Two of the four rotors on a toy quadcopter turn anticlockwise, seen from above, and this is their propeller; 120,000 a year. Four must hold up 161 g at about 5,300 rpm, with no more than 4.2 mN m each, and full throttle reaches 6,300 rpm.

Heights count from the hub's underside, 0.2 mm above a bearing. A 1.96 mm steel shaft enters to 9.8 mm. Over its last 3.3 mm it has a flat 0.65 mm from the axis, and at 4.2 mm a 1.25 mm cross hole, parallel to the flat, for a 1.2 x 7 mm tapping screw. The body's highest part below the blades is 0.6 mm under the datum. Neighbouring rotors are 185 mm away, and the retail box leaves 87.5 mm from the axis. Blades hit grass, walls and fingers.

Slow, large blades lift most for little power, so I go to 135 mm across, which leaves 20 mm to the box. Polypropylene bends on a hit and comes back, and is kinder to fingers than a stiff plastic.

Air meets the blade faster toward the tip, so the blade flattens outward: about 22° at 23.5 mm radius, where it is widest, 18° at 43 mm and 14° at 56 mm. It thins from 1.8 mm at the hub to 0.8 mm at the tip, which keeps the outer mass low. Lift at this speed is an estimate to be tested.

The blades sit high on an 11.7 mm hub, so their low trailing edges still pass about 3 mm above the level of the body's highest part there.

The bore ends in a D that takes the shaft's flat. It drives the propeller and lines up the cross holes. The screw forms its thread in both walls of the hub, in 0.9 mm pilots, and carries the lift. Flat pads on the hub give its head a square seat.

The model, in CadQuery:

```python
"""Propeller CCW."""

import math
import cadquery as cq


def tan(degrees):
    return math.tan(math.radians(degrees))


DRAFT = 0.75
FLAT_X, FLAT_LENGTH, FLAT_PLAY = 0.65, 3.3, 0.03
PROP_RADIUS, HUB_D, HUB_HEIGHT, HUB_BORE, HUB_BORE_DEPTH = 67.5, 6.6, 11.7, 2, 9.8
BLADE = [(1.5, 2.2, -2.2, 10.5, 9.8, 1.8), (6, 3, -3.5, 10.7, 8.9, 1.7), (10.5, 3.7, -6, 10.8, 7.5, 1.5), (15, 4.4, -9.5, 10.8, 5.6, 1.3), (19, 4.9, -12.8, 10.8, 3.9, 1.2),
         (23.5, 5.2, -14.9, 10.8, 2.8, 1.1), (29, 5.3, -14.4, 10.8, 3.2, 1.1), (43, 4.9, -10.4, 10.7, 5.7, 1.0), (50, 4.5, -8.5, 10.6, 6.9, 0.9),
         (56, 4.2, -6.9, 10.5, 7.8, 0.9), (61, 3.9, -5.5, 10.4, 8.5, 0.9), (64.5, 3.3, -4.3, 10.3, 8.9, 0.85), (66.5, 2.2, -3, 10.1, 9.2, 0.8), (PROP_RADIUS, 0.8, -1.5, 9.9, 9.5, 0.8)]
CAMBER, BLADE_EDGE = 0.035, 0.6
PAD_WIDTH, PAD_REACH, PAD_HEIGHT = 3.2, 3.5, 8.5
CROSS_SCREW_Z = 4.2
CROSS_SCREW_D = 1.2
CROSS_PILOT_D = 0.9


def post(d, root, tip, draft=DRAFT):
    """Round posts or core pins, d across at height root and narrowing toward height tip."""
    return cq.Workplane("XY", origin=(0, 0, root)).circle(d / 2).extrude(tip - root, taper=draft)


def rib(size, root, tip, draft=DRAFT):
    """Ribs, pads or pockets of that size in plan at height root, narrowing toward height tip."""
    return cq.Workplane("XY", origin=(0, 0, root)).rect(*size).extrude(tip - root, taper=draft)


def lead_in(d, z, way):
    return post(d + 0.5, z, z + way * 0.4, draft=35)


def camber_line(row, hand, lift=0):
    """Points from the leading to the trailing edge: the middle of the blade, or with lift 1 and -1 its back and its face."""
    radius, lead_y, trail_y, lead_z, trail_z, thick = row
    slope = math.hypot(1, (lead_z - trail_z) / (lead_y - trail_y))
    points = []
    for share, full in ((0, 0), (0.1, 0.6), (0.3, 1), (0.55, 0.9), (0.8, 0.5), (1, 0)):
        z = lead_z + share * (trail_z - lead_z) + 4 * CAMBER * (lead_y - trail_y) * share * (1 - share)
        points.append(cq.Vector(radius, hand * (lead_y + share * (trail_y - lead_y)), z + lift * slope * (BLADE_EDGE + full * (thick - BLADE_EDGE)) / 2))
    return points


def camber_edge(points):
    return cq.Edge.makeSpline(points, parameters=[0, 0.1, 0.3, 0.55, 0.8, 1])


def cross_holes(reach):
    """The screw forms its thread in both walls of the hub, after a short clearance hole on -Y that starts it."""
    start = PAD_REACH - 0.5
    pilot = cq.Workplane("XZ", origin=(0, 0, CROSS_SCREW_Z)).circle(CROSS_PILOT_D / 2).extrude(reach, both=True)
    clearance = cq.Workplane("XZ", origin=(0, -start, CROSS_SCREW_Z)).circle((CROSS_SCREW_D + 0.1) / 2).extrude(reach - start)
    return pilot.union(clearance)


def hub_bore():
    """Round, and at its end a D with a lead-in for the shaft's flat."""
    x, z = FLAT_X + FLAT_PLAY, HUB_BORE_DEPTH - FLAT_LENGTH + 0.2
    flat = (
        cq.Workplane("XZ")
        .polyline([(HUB_BORE / 2 + 0.05, z), (HUB_BORE / 2 + 0.05, HUB_HEIGHT), (x, HUB_HEIGHT), (x, z + 0.6)])
        .close()
        .extrude(HUB_BORE, both=True)
    )
    return post(HUB_BORE, 0, HUB_BORE_DEPTH, draft=0).union(lead_in(HUB_BORE, 0, 1)).cut(flat)


hand = 1

sections = []
for row in BLADE:
    back, face = camber_line(row, hand, 1), camber_line(row, hand, -1)
    sections.append(cq.Wire.assembleEdges([camber_edge(back), cq.Edge.makeLine(back[-1], face[-1]), camber_edge(face), cq.Edge.makeLine(face[0], back[0])]))
blade = cq.Workplane(obj=cq.Solid.makeLoft(sections))

result = (
    blade
    .union(blade.rotate((0, 0, 0), (0, 0, 1), 180))
    .union(post(HUB_D, PAD_HEIGHT, 0))
    .union(post(HUB_D, PAD_HEIGHT, HUB_HEIGHT))
    .union(rib((PAD_WIDTH + 0.2, 2 * PAD_REACH + 2 * (PAD_HEIGHT - CROSS_SCREW_Z) * tan(DRAFT)), PAD_HEIGHT, 0))
    .cut(hub_bore())
    .cut(cross_holes(HUB_D))
)
```
